At the end of its stroke, the rod of a small air cylinder must land softly on the front cap. The piece wanted here travels with the rod and takes that landing.

- It sits in a neck of the rod, 5.8 mm across and 2.15 mm wide, against a shoulder with an 11.7 mm flat face. It must stay there unaided.
- It goes on over the rod, which is 7.9 mm round and 5.9 mm across flats.
- A return spring of 13.2 mm inside diameter surrounds it and must move freely.
- The cap's landing face is 11.7 mm across, with an 8.8 × 6.8 mm opening in the middle.
- First contact must come 2 mm ahead of the shoulder.
- Arrival energy is 0.04 J; then 87 N is held. The stroke may grow by 0.5 mm at most under the held force.
- Grease and oil mist, up to 60 °C. One stroke every 15 s.
- 2,000 a year.

Oil and grease point to nitrile, and the limit on squeeze points to a hard grade, 90 Shore A. A flat washer is enough, so hole and outline are cut from 2 mm strip in one stroke of a steel-rule die. The strip's thickness sets the point of first contact.

The outside is 11.5 mm. That keeps it on the shoulder's flat face and 0.85 mm clear of the spring all round. Less the cap's opening, about 50 mm² bears, so the held force gives 87 / 50 = 1.7 MPa. I estimate 0.25 mm of squeeze from that, and about 0.45 mm at the moment of arrival; both need a test.

The 5.5 mm hole is stretched 5% by the neck, which holds the washer without glue. Passing over the rod stretches it by about 40% for a moment.

The part in CadQuery (millimetres):

```python
"""Bumper."""

import cadquery as cq

BUMPER_D = 11.5  # bears on 50 mm2: the air squeezes it 0.25 mm, and the payload's blow 0.45
BUMPER_BORE = 5.5  # stretched 5% into the neck
BUMPER_T = 2

result = (
    cq.Workplane("XY")
    .circle(BUMPER_D / 2)
    .circle(BUMPER_BORE / 2)
    .extrude(BUMPER_T)
)
```
